A motor's cast aluminium end bracket warms to about 87 °C, and its rear ball bearing must neither creep round nor jam when the shaft grows. Design the sleeve that the bracket is cast around. The bearing is 52 mm outside and 15 mm wide, slides endwise, and is pushed by a spring 2.5 mm high that lies between it and the seat's floor. The load is 320 N radially and about 130 N from the spring. The bearing enters blind from the open end. The aluminium hub around the sleeve is at least 70 mm outside, and 2,000 are needed each year.

Bare aluminium would outgrow the steel bearing ring by 52 × 11.5e-6 × 67 = 0.04 mm when warm. A sleeve of C45 steel grows with the ring and keeps the sliding fit. I turn it from tube, and its bore gets its final size once the bracket is cast.

The finished bore is 52.02 mm, a free fit in which the ring can slide. It runs straight for 17.5 mm, which is bearing plus spring. Another 2 mm opens to 53.4 mm and leads the bearing in.

At 58 mm outside, the wall is 3 mm and leaves at least 6 mm of aluminium in the hub. A groove 4 mm wide and 0.8 mm deep runs round the outside. The casting metal fills it, so the sleeve cannot creep out endwise when the aluminium loosens with heat.

The model, in build123d:

```python
"""Rear liner. The outer ring slides in it as the shaft grows."""

from build123d import *

SEAT_FIT = 0.01
REAR_BEARING = (25, 52, 15)
LINER_WALL = 3
LINER_GROOVE_W, LINER_GROOVE_DEPTH, LINER_RAMP, LINER_MOUTH = 4, 0.8, 2, 0.7
SPRING_H = 2.5
REAR_LINER_D, REAR_LINER_L = REAR_BEARING[1] + 2 * LINER_WALL, LINER_RAMP + REAR_BEARING[2] + SPRING_H


def half_section(*points):
    """A turned outline from (diameter, z), or (diameter, z, radius) at a rounded corner."""
    with BuildSketch(Plane.XZ) as sketch:
        Polygon(*[(p[0] / 2, p[1]) for p in points], align=None)
        for d, z, radius in (p for p in points if len(p) > 2):
            fillet(sketch.vertices().sort_by_distance((d / 2, z, 0))[0], radius)
    return sketch.sketch


REAR_LINER_BORE = REAR_BEARING[1] + 2 * SEAT_FIT
REAR_LINER_SEAT = [(REAR_LINER_BORE + 2 * LINER_MOUTH, REAR_LINER_L), (REAR_LINER_BORE, REAR_LINER_L - LINER_RAMP), (REAR_LINER_BORE, 0)]
LINER_GROOVE = (2 * LINER_GROOVE_W, 3 * LINER_GROOVE_W)
outside = REAR_LINER_D
seat = REAR_LINER_SEAT

root, (start, end) = outside - 2 * LINER_GROOVE_DEPTH, LINER_GROOVE
with BuildPart() as sleeve:
    revolve(half_section(*seat, (outside, 0), (outside, start), (root, start), (root, end), (outside, end), (outside, seat[0][1])), Axis.Z)

result = sleeve.part
```
